A drone's wing servo must stand well out from the frame, where its mass steadies the spin. Design the arm that carries it. Datum: X along the wing's axis, Z up the spin axis, Y away from the frame.

- Frame, upper: face at Y = 11.5, 3.2 mm holes at (X, Z) = (±6, 17.5).
- Frame, lower: face at Y = 12.5, 3.2 mm holes at (±20, −16).
- Locating holes, 2.8 mm, at (0, 17.5) and (0, −10.5) in the 1.5 mm plate behind the upper face.
- Servo case: X −27 to 6, Y 45 to 79, Z −6 to 14. The backs of its tabs lie at X = −2, with screws at Y = 41.75 and 82.25, Z = −1 and 9.
- Its link pulls and pushes along Y at X = 18.5, between Z = 5 and 18 as it swings: 65 N in service, 300 N if the servo stalls at a stop. Its ends are 9 mm across, so keep X below 16 from Z = 0 to 23.
- The servo's lead is held to the arm's side at Y = 24 by a 2.5 mm cable tie round the arm.
- Flex lets the wing wander, so stiffness matters more than strength.
- 10 a year, as light as possible.

The link pulls 20 mm to one side of the servo's tabs, so the arm is bent sideways more than down. A plain bracket would twist at the neck, where the arm must narrow to 8 mm to seat the servo's tab.

The arm is a box with 1.2 mm walls, 20 mm wide at the frame. Along the neck, a 2 mm shelf below and a 1.6 mm roof above carry the sideways bending. The shelf widens to 30 mm under the case. At 300 N the neck sees about 6.5 N m, which gives roughly 20 MPa. A keel under the shelf stiffens it against drooping. Solid posts take the tab screws in 1.8 mm pilots, with 0.3 mm of room at each end of the case.

PA12 powder printing suits this shape, and the box is open at the frame so the powder can come out. Two pegs place the cradle, and four M3 screws hold its flanges. Nylon remains springy, so the flex should be measured under load.

CAD program (CadQuery, mm):

```python
"""Servo cradle. An outrigger: two flanges on the frame, a hollow arm with a roof over its neck, a wide shelf on a keel, and a post for each of the servo's tabs."""

import cadquery as cq

PLATE_T, TRUSS_T = 1.5, 1
GAP = 20  # between the spine plates
SPINE_Y = GAP / 2 + PLATE_T
TRUSS_Y = GAP / 2 + PLATE_T + TRUSS_T
M3_HOLE = 3.2
PILOT_22 = 1.8
POST_UPPER = (6, 17.5)
POST_MIDDLE = (20, -16)
PEG_D = 2.5
PEG_SINK = 0.2
CRADLE_PEGS = ((0, 17.5), (0, -10.5))
EDGE = 0.3
SERVO_X, SERVO_Y, SERVO_Z = 6, 70, 4  # the output axis at the case's top face; this far out, the servos make the spin axis the one of greatest inertia
SERVO_L = 34
SERVO_W = 20
SERVO_END = 9
TAB_DOWN = 8
TAB_L = 6.5
TAB_PITCH = 10
TAB_Y = (SERVO_END - SERVO_L - TAB_L / 2, SERVO_END + TAB_L / 2)
CRADLE_T, CRADLE_X, CRADLE_WALL, CRADLE_KNEE, CRADLE_TOP, FAR_POST = 2, 10, 1.2, 27, 13.5, 5
SHELF_X, SHELF_L, SHELF_R, ROOF_T = 20, 18, 6, 1.6  # shelf and roof brace the servo's posts against the link, which pulls to one side of them
CRADLE_FLOOR, CRADLE_TIE_Y = SERVO_Z - SERVO_W / 2 - 0.3, 24
ESC_TIE_SLOT = (3.6, 1.4)


def outline(corners):
    """A flat shape through corners (x, y, radius)."""
    points = [corner[:2] for corner in corners]
    sketch = cq.Sketch().polygon(points + points[:1])
    for x, y, radius in corners:
        if radius:
            sketch = sketch.reset().vertices(cq.selectors.NearestToPointSelector((x, y, 0))).fillet(radius)
    return sketch.reset()


def peg(length, d=PEG_D):
    """A pilot peg about Z, with a lead-in at both ends."""
    return cq.Workplane().cylinder(length, d / 2).edges("%CIRCLE").chamfer(EDGE)


def both_sides(*points):
    return [(side * x, y) for x, y in points for side in (1, -1)]


face, under = SERVO_X - TAB_DOWN, CRADLE_FLOOR - CRADLE_T
near, far = SERVO_Y + SERVO_END - SERVO_L - 0.3, SERVO_Y + SERVO_END + 0.3
arm = [(-CRADLE_X, TRUSS_Y, 0), (CRADLE_X, TRUSS_Y, 0), (CRADLE_X, CRADLE_KNEE, 0), (face, near - TAB_L, 0), (face, near, 0), (-CRADLE_X, near, 0)]
shelf = [(-CRADLE_X, CRADLE_KNEE, 0), (CRADLE_X, CRADLE_KNEE, 0), (CRADLE_X, SERVO_Y, SHELF_R), (face, far + TAB_L, 0), (face - FAR_POST, far + TAB_L, 0),
         (-SHELF_X, near + SHELF_L, SHELF_R), (-SHELF_X, near, SHELF_R)]
inside = CRADLE_X - CRADLE_WALL

spine = cq.Workplane("XZ", origin=(0, SPINE_Y, 0))
lower_flange = (
    cq.Workplane("XZ", origin=(0, TRUSS_Y, 0))
    .center(0, POST_MIDDLE[1])
    .slot2D(2 * POST_MIDDLE[0] + 8, 8)
    .extrude(-CRADLE_T)
)
upper_flange = (
    cq.Workplane("XZ", origin=(0, SPINE_Y, 0))
    .center(0, POST_UPPER[1])
    .slot2D(2 * POST_UPPER[0] + 8, 8)
    .extrude(-TRUSS_T - CRADLE_T)
)
web = (
    cq.Workplane("XZ", origin=(0, SPINE_Y, 0))
    .center(0, (POST_UPPER[1] + POST_MIDDLE[1]) / 2)
    .rect(2 * CRADLE_X, POST_UPPER[1] - POST_MIDDLE[1])
    .extrude(-TRUSS_T - CRADLE_T)
)
hollow = (
    cq.Workplane(origin=(0, 0, under + CRADLE_WALL))
    .placeSketch(outline([(-inside, SPINE_Y, 0), (inside, SPINE_Y, 0), (inside, CRADLE_KNEE - CRADLE_WALL / 2, 2),
                          (face - CRADLE_WALL / 2, near - TAB_L - CRADLE_WALL, 0), (-inside, near - TAB_L - CRADLE_WALL, 0)]))
    .extrude(CRADLE_TOP - under - 2 * CRADLE_WALL)
)
roof = cq.Workplane(origin=(0, (near + CRADLE_KNEE) / 2, SERVO_Z + SERVO_W / 2 - ROOF_T / 2)).box(2 * CRADLE_X, near - CRADLE_KNEE, ROOF_T)
far_post = (
    cq.Workplane("YZ", origin=(face, 0, 0))
    .placeSketch(outline([(far, under, 0), (far + TAB_L, under, 0), (far + TAB_L, CRADLE_TOP - 1, 2), (far, CRADLE_TOP - 1, 0)]))
    .extrude(-FAR_POST)
)
tie_slot = cq.Workplane(origin=(face - FAR_POST / 2, CRADLE_TIE_Y, under)).box(2 * CRADLE_T, ESC_TIE_SLOT[0], 2 * ESC_TIE_SLOT[1])
keel = (
    cq.Workplane("YZ", origin=(face - FAR_POST / 2 - CRADLE_T / 2, 0, 0))
    .polyline([(TRUSS_Y, POST_MIDDLE[1] - 3), (far, under), (TRUSS_Y, under)])
    .close()
    .extrude(CRADLE_T)
    .cut(tie_slot)
)
pilot = peg(2 * (PLATE_T - PEG_SINK)).val()
pegs = spine.pushPoints(CRADLE_PEGS).eachpoint(lambda place: pilot.moved(place), True)

cradle = (
    lower_flange.union(upper_flange)
    .union(web)
    .union(cq.Workplane(origin=(0, 0, under)).placeSketch(outline(arm)).extrude(CRADLE_TOP - under))
    .cut(hollow)
    .union(cq.Workplane(origin=(0, 0, under)).placeSketch(outline(shelf)).extrude(CRADLE_T))
    .union(roof)
    .union(far_post)
    .union(keel)
)
cradle = (
    cradle.copyWorkplane(cq.Workplane("YZ", origin=(face, 0, 0)))
    .pushPoints([(SERVO_Y + y, SERVO_Z + side * TAB_PITCH / 2) for y in TAB_Y for side in (1, -1)])
    .hole(PILOT_22, CRADLE_X)
)
cradle = (
    cradle.union(pegs)
    .copyWorkplane(cq.Workplane("XZ", origin=(0, SPINE_Y, 0)))
    .pushPoints(both_sides(POST_UPPER, POST_MIDDLE))
    .hole(M3_HOLE)
)

result = cradle
```
